The tension roller of a film coating machine is carried between two parallel arms that swing about a shaft. On the far side of the shaft, this part ties the arms' tails together so that they swing as one.

- The arms' facing sides are 213 mm apart, and each arm is 12 thick and 44 wide at its tail.
- The rear arm has an M16 x 1.5 thread right through it.
- The front arm has a 10.5 hole. An M10 screw comes through it from the front and reaches 16 beyond the arm.
- Both arms must be held square to this part.
- Load: half the film's pull of 240 N, so 120 N across the front end.
- It swings with the roller, which must answer small changes of tension; keep the moving mass low.
- It is wiped with solvent and works near open film, so no coating may flake off.
- Yearly quantity: 12.

I treat the rod as a cantilever from the rear arm. The 120 N acts at the middle of the front arm, about 220 mm away, which makes 26 N m.

Both ends are 40 mm in diameter, so a broad face squares each arm and still fits its 44 mm tail. Over 150 mm between them the rod is turned down to 25. That takes off 766 mm² x 150 mm, or 0.9 kg of swinging mass, and the waist sees only 14 N/mm².

At the rear an M16 x 1.5 thread screws into the arm until the 40 mm face seats. The thread ends in a relief groove 13.8 across. If that groove took the whole moment it would see about 100 N/mm², still within what 304 bears; tightened, the face takes most of it. A rod round all over would give a spanner no hold to tighten it, so two flats 36 across and 15 long are milled on the rear 40 mm end. They lie next to the waist, so that the seating face stays whole. The front end is tapped M10, 24 deep, for a screw that reaches 16.

It is turned from stainless bar and left bare, so there is no coating to flake.

The model, in CadQuery:

```python
"""Dancer tail rod."""

import cadquery as cq

WEB_Y = 280
FACE = 200
FACE_0, FACE_1 = WEB_Y - FACE / 2, WEB_Y + FACE / 2
FINE = 1.5
ARM_T = 12
ARM_FRONT, ARM_REAR = FACE_0 - 3 - ARM_T, FACE_1 + 10
TAIL_ROD = ((40, FACE_0 + 15), (25, ARM_REAR - 45), (40, ARM_REAR))  # diameter and end of each step
FLATS, FLATS_L = 36, 15  # for a spanner: across the flats, and their length from the waist


def stepped(start, steps, edge=0.5):
    """A shaft along Y from start through rising steps of (diameter, end), chamfered at both ends."""
    corners, at = [], start
    for d, end in steps:
        corners += [(d / 2, at), (d / 2, end)]
        at = end
    first, last = steps[0][0] / 2, steps[-1][0] / 2
    profile = [
        (0, start),
        (first - edge, start),
        (first, start + edge),
        *corners[1:-1],
        (last, at - edge),
        (last - edge, at),
        (0, at),
    ]
    return cq.Workplane("XY").polyline(profile).close().revolve(360, (0, 0, 0), (0, 1, 0))


def relief(d, end, pitch=FINE):
    """The step of a shaft in which its thread runs out."""
    return round(d - 1.5 * pitch, 1), end


def make_dancer_rod(*steps):
    rod = stepped(ARM_FRONT + ARM_T, [*steps, relief(16, ARM_REAR + 3), (16, ARM_REAR + ARM_T)], 1)
    rod = rod.faces("<Y").workplane(origin=(0, 0, 0)).hole(10, 36 - ARM_T)
    waist_end = steps[-2][1]
    for side in (-1, 1):  # the flats
        waste = cq.Workplane("XY").box(40, FLATS_L, 40, centered=(True, False, True))
        rod = rod.cut(waste.translate((0, waist_end, side * (FLATS / 2 + 20))))
    return rod


result = make_dancer_rod(*TAIL_ROD)
```
